Design the grip for a crash cart's drawers; every drawer has the same one, so we need 15,000 a year. Datum: middle of the drawer front's top edge, on its back plane, z toward the user.

It sits in a recess in the front. The recess floor is at z 2.5, and its edge is a smooth curve, 60 mm down in the middle, 31 down at x ±135, 14 down at ±230 and level with the top at about ±248. From the floor toward the user this edge drops 1 mm in every 10. The front's face is an arc, at z 31 in the middle and z 15 at x ±300; the grip should follow it.

Four 3.5 mm screws come from behind at x ±68 and ±175, 18 mm down, and reach 10 mm past the recess floor. A clear label window, 120 x 29 mm, snaps into the face from the front; its two legs are 8 mm wide, with outer faces at x ±60, 14.5 mm down, and hook behind a 3 mm wall. Staff in gloves pull with up to 200 N. It must be easy to see.

At 15,000 a year this is a moulding. I make it in red ABS, so the hand finds it at once.

The grip is 33 mm tall, which leaves at least 27 mm of the recess open below for fingers in the middle. In section it is an angle: a 3 mm face that follows the bow and a top wall, open at the bottom and back. Fingers go up behind the face. Between the inner two screws a lip turns back along the lower edge, 11 mm deep with the face; it stiffens the edge and gives gloved fingers something blunt to hold. Behind it 17.5 mm remain to the recess floor.

A boss for each screw stands on the face, with a 1.4 mm rib through it that ties face and top wall together. Fingers on the lip load mainly the inner two screws. They pull 31.5 mm down, the screws sit 18 mm down, and the grip pries about its top edge: 200 x 31.5 / 18 = 350 N, or 175 N on each of the two. Over 10 mm of thread, π x 3.5 x 10 = 110 mm², that is 1.6 MPa of shear, which ABS bears easily.

The label window gets two slots, 2.6 x 8.6 mm, in the face.

The model, in FreeCAD:

```python
"""Pull."""

import math

import FreeCAD as App
import Part
from FreeCAD import Vector

WALL = 3
SIDES = (-1, 1)
FRONT_W = 508
FRONT_T = 31
FRONT_WALL = 2.5
BOW = 16
SMILE = ((0, -60), (50, -57), (95, -46), (135, -31), (165, -25), (200, -21), (230, -14), (252, 3))
PULL_H, PULL_FIX_X, PULL_FIX_DOWN = 33, (-175, -68, 68, 175), 18  # the pull's screws
LABEL_W = 120
LABEL_H = 29
LEG_W = 8
CORNERS = ((1, 1, 0), (-1, 1, 90), (-1, -1, 180), (1, -1, 270))  # side in x, side in y, start angle


def rounded(z, x, y, r, at=(0, 0)):
    """A rounded rectangle of half sizes x and y at height z."""
    arcs = [
        Part.makeCircle(
            r,
            Vector(at[0] + sx * (x - r), at[1] + sy * (y - r), z),
            Vector(0, 0, 1),
            angle,
            angle + 90,
        )
        for sx, sy, angle in CORNERS
    ]
    edges = []
    for arc, following in zip(arcs, arcs[1:] + arcs[:1]):
        edges += [arc, Part.makeLine(arc.Vertexes[-1].Point, following.Vertexes[0].Point)]
    return Part.Wire(edges)


def pad(z, x, y, r, height, taper, at=(0, 0)):
    """A rounded rectangle raised by height, its sides leaning in by taper degrees."""
    inset = abs(height) * math.tan(math.radians(taper))
    start = rounded(z, x, y, r, at)
    end = rounded(z + height, x - inset, y - inset, r - inset, at)
    return Part.makeLoft([start, end], True, True)


def bow(depth):
    """All that lies behind the bowed face."""
    left, right = Vector(-300, -300, depth - BOW), Vector(300, -300, depth - BOW)
    arc = Part.Arc(left, Vector(0, -300, depth), right).toShape()
    rest = Part.makePolygon([right, Vector(300, -300, -60), Vector(-300, -300, -60), left])
    return Part.Face(Part.Wire([arc] + rest.Edges)).extrude(Vector(0, 600, 0))


def recess(up, z=FRONT_WALL):
    """The sweep of the finger recess and the pull's seat."""
    points = [Vector(x, y + up, z) for x, y in [(-x, y) for x, y in SMILE[:0:-1]] + list(SMILE)]
    smile = Part.BSplineCurve()
    smile.interpolate(points)
    rest = Part.makePolygon([points[-1], Vector(262, 20, z), Vector(-262, 20, z), points[0]])
    face = Part.Face(Part.Wire([smile.toShape()] + rest.Edges))
    return face.extrude(Vector(0, -3.5, 35))


def face_at(x):
    """How far the bowed face stands out at x."""
    return FRONT_T - BOW * (x / 300) ** 2


room = pad(0, FRONT_W / 2, PULL_H, 1, FRONT_T, 0.6, (0, -PULL_H - 2.7)).common(bow(FRONT_T - WALL))
for x in PULL_FIX_X:  # a rib through each screw boss, and a finger lip between the inner two
    room = room.cut(pad(0, 0.7, PULL_H, 0.2, FRONT_T, -0.6, (x, -PULL_H)))
room = room.cut(pad(FRONT_T - 11, PULL_FIX_X[2], WALL, 0.2, 11, -1, (0, -PULL_H)))

p = (
    pad(
        FRONT_T + 1,
        FRONT_W / 2 - 5,
        PULL_H / 2,
        1,
        FRONT_WALL - FRONT_T - 1,
        0.6,
        (0, -PULL_H / 2),
    )
    .common(bow(FRONT_T))
    .common(recess(0.4))
    .cut(room)
)
for x in PULL_FIX_X:  # screw bosses
    length = face_at(x) - FRONT_WALL - 2
    foot = Vector(x, -PULL_FIX_DOWN, FRONT_WALL)
    p = p.fuse(Part.makeCone(3.7, 4, length, foot))
    p = p.cut(Part.makeCone(1.5, 1.25, length - 1, foot))
for s in SIDES:  # slots for the window's legs
    corner = Vector(
        s * (LABEL_W / 2 - 1.2) - 2.6 / 2,
        -LABEL_H / 2 - (LEG_W + 0.6) / 2,
        FRONT_T - 12 / 2,
    )
    p = p.cut(Part.makeBox(2.6, LEG_W + 0.6, 12, corner))

result = p.removeSplitter()
Part.show(result)
```
